At the top of an inverted-V tail two panels meet and leave an open gap. This piece closes it and smooths the air; it carries no tail load.

Datum: the point where the panels' leading edges would meet, x across, y aft, z up. Each panel falls away at 45.7° from level. Its flat end stands 12 mm from the datum, measured down the panel. The panels are symmetrical in section, with a 180 mm chord, 21.6 mm thick.

Two metal straps, 18 mm wide, join the panels from below at y 50 and y 90. Their bend peaks 17.5 mm under the datum. The piece stays on the left panel for good; the right one swings in against it each time the aircraft is put together.

Keep it light, since it sits a metre behind the wing. Sun, rain, -10 to 45 °C. 60 a year.

With no load to carry, this is a thin shell shaped for air and light weight. I print it in PA12 with 1.5 mm walls and bond it to the left panel.

The body is a slim spindle of elliptical sections, 256 mm long and at most 34 mm wide. It starts 34 mm ahead of the leading edges and ends 42 mm behind the trailing edges, so the air closes gently round the joint. A sloping flat trims the top of its nose.

Two pockets at 45.7° receive the panels' ends. Both leave 0.4 mm fore and aft, enough for the right half to swing in. At the end face the left one leaves 0.1 mm, since it is bonded there, and the right one 0.5 mm. The right half turns about its boom, 624.4 mm down the panel from the datum, so the corners of its 21.6 mm thick end reach √(612.4² + 10.8²) − 612.4 = 0.095 mm further than the middle, and printed faces stray by some 0.3 mm. Together that is 0.395 mm: with 0.1 mm the half would be likely to catch, with 0.5 mm it swings clear. A wall behind each pocket keeps the shell closed. It is about 1.6 mm thick on the left and 1.2 mm on the right, enough where there is no load.

Two slots, 19 mm wide, clear the straps from below. They are also where the loose powder runs out of the hollow.

The part in CadQuery (millimetres):

```python
"""Apex fairing."""

import math
import cadquery as cq

POD_WALL = 1.5
BOOM_X = 436
BOOM_Z = 357
APEX_Z = 804
TAIL_Y = 1262
TAIL_CHORD = 180
TAIL_SLOPE = math.degrees(math.atan2(APEX_Z - BOOM_Z, BOOM_X))
TAIL_TOP = 12
APEX_ROWS = [(1228, 1.5, 813, 816), (1232, 7, 808, 821), (1243, 13, 800, 827), (1264, 17, 788, 829), (1320, 17, 786, 827),
             (1400, 16, 787, 826), (1445, 15, 791, 824), (1472, 12, 800, 822), (1481, 8, 805, 819), (1484, 2, 810, 814)]  # y, half width, z, z
APEX_FACET = (1228, 813, 19)  # the flat on its nose: y, z and slope
APEX_PLATE_Y = (50, 90)
APEX_PLATE_W = 18


def cos(angle):
    return math.cos(math.radians(angle))


def about(middle, width):
    return middle - width / 2, middle + width / 2


def block(x, y, z):
    """A box between two values on each axis."""
    return cq.Workplane("XY").box(x[1] - x[0], y[1] - y[0], z[1] - z[0], centered=False).translate((x[0], y[0], z[0]))


def pairwise(values):
    return zip(values, values[1:])


def smooth(xs, ys, x):
    """The value at x on a curve that passes through (xs, ys) and never overshoots them."""
    h = [b - a for a, b in pairwise(xs)]
    rate = [(b - a) / d for (a, b), d in zip(pairwise(ys), h)]
    inner = [3 * (g + d) / ((g + 2 * d) / p + (2 * g + d) / q) if p * q > 0 else 0 for (p, q), (g, d) in zip(pairwise(rate), pairwise(h))]
    slope = [rate[0], *inner, rate[-1]]
    k = min(max(sum(a <= x for a in xs) - 1, 0), len(h) - 1)
    t = (x - xs[k]) / h[k]
    return (1 + 2 * t) * (1 - t) ** 2 * ys[k] + t * (1 - t) ** 2 * h[k] * slope[k] + t * t * (3 - 2 * t) * ys[k + 1] + t * t * (t - 1) * h[k] * slope[k + 1]


def steps(a, b, step):
    count = max(round((b - a) / step), 3)
    return [a + (b - a) * k / count for k in range(count + 1)]


def make_apex_fairing():
    """Its origin is where the panels' leading edges would meet."""
    ys = [row[0] for row in APEX_ROWS]

    def sections(y0, y1, depth):
        for t in steps(0, 180, 9):
            y = y0 + (y1 - y0) * (1 - cos(t)) / 2
            half, low, high = (smooth(ys, [row[i] for row in APEX_ROWS], y) for i in (1, 2, 3))
            yield cq.Wire.makeEllipse(half - depth, (high - low) / 2 - depth, cq.Vector(0, y - TAIL_Y, (low + high) / 2 - APEX_Z),
                                      cq.Vector(0, -1, 0), cq.Vector(1, 0, 0))

    def loft(y0, y1, depth):
        return cq.Workplane(obj=cq.Solid.makeLoft(list(sections(y0, y1, depth))))

    def panel_end(angle, face, s):
        end = block((face, 60), (-0.3 - TAIL_TOP + s, TAIL_CHORD + 0.3 + TAIL_TOP - s), (-40, 40))
        return end.rotate((0, 0, 0), (0, 1, 0), angle)

    def facet(depth):
        flat = block((-30, 30), (-10, 70), (-depth, 30)).rotate((0, 0, 0), (1, 0, 0), APEX_FACET[2])
        return flat.translate((0, APEX_FACET[0] - TAIL_Y, APEX_FACET[1] - APEX_Z))

    def body(y0, y1, depth, s, swing=0):
        return (
            loft(y0, y1, depth)
            .cut(facet(depth))
            .cut(panel_end(TAIL_SLOPE, s, s))  # left
            .cut(panel_end(180 - TAIL_SLOPE, s - swing, s))  # right
        )

    room = body(ys[0] + 10, ys[-1] - 8, POD_WALL, TAIL_TOP - POD_WALL - 0.2)
    fairing = body(ys[0], ys[-1], 0, TAIL_TOP - 0.1, 0.4)  # more room on the right, where the panel swings in
    fairing = fairing.cut(room)
    for y in APEX_PLATE_Y:  # clear of the apex plates; the powder runs out here
        fairing = fairing.cut(block((-20, 20), about(y, APEX_PLATE_W + 1), (-40, -12.5)))
    return fairing


result = make_apex_fairing()
```
